A breaker's spring drive is built between upright steel plates, 6 mm thick, and the middle plate has no feet: six distance pieces tie it to the left one, 108 mm away, and must line up the shaft bearings in both. Each plate has a reamed 12 mm hole for every piece. One of the six also serves as pivot for two rockers bored 16.2 mm, which push across it with an estimated 4 kN about 64 mm from the left plate; another carries a rubber buffer with a 16 mm bore. With 400 breakers a year, 2,400 are needed, all alike.

Spacing, alignment and a pivot are wanted from the same piece, so it is a round pillar with a spigot at each end. Free-cutting steel suits it: bright bar already has the 16 mm outside that rockers and buffer need, and only the ends are turned and tapped.

The shoulders stand 108 mm apart and set the distance between the plates. The spigots measure 11.97 mm, so the reamed holes locate the plates to 0.03 mm; screws in clearance holes would let the bearings shift. Each spigot is 5 mm long in a 6 mm plate. It therefore stays 1 mm below the outer face, and the screw's washer clamps the plate instead of the spigot.

An M8 thread runs 20 mm into each end. Between the threads the bar is solid, where the rockers bend it: 4000 × 64 × 44 / 108 = 104 N m, on 402 mm³, is 260 MPa even if the ends are taken as free to tilt.

The part in CadQuery (millimetres):

```python
"""Long pillar."""

import cadquery as cq

RUN = 0.06  # taken off a pin or shaft that runs in its bore
EDGE = 0.5  # chamfer of turned edges and lead-in of bores
M8 = 8
PLATE_T = 6
LEFT_PLATE_X = -72
MID_PLATE_X = 42
LEFT_IN = LEFT_PLATE_X + PLATE_T
PILLAR_D = 16
PILLAR_THREAD = 15
PILLAR_SPIGOT = (12, 5)  # in reamed holes, they line up the bearings of the three plates

long = MID_PLATE_X - LEFT_IN

d, deep = PILLAR_SPIGOT[0] - RUN / 2, PILLAR_SPIGOT[1]

pillar = cq.Workplane("YZ").circle(PILLAR_D / 2).extrude(long)
spigots = cq.Workplane("YZ", origin=(-deep, 0, 0)).circle(d / 2).extrude(long + 2 * deep)

result = (
    pillar.union(spigots)
    .faces("<X or >X")
    .edges()
    .chamfer(EDGE)
    .faces("<X")
    .workplane()
    .hole(M8, deep + PILLAR_THREAD)
    .faces(">X")
    .workplane()
    .hole(M8, deep + PILLAR_THREAD)
)
```
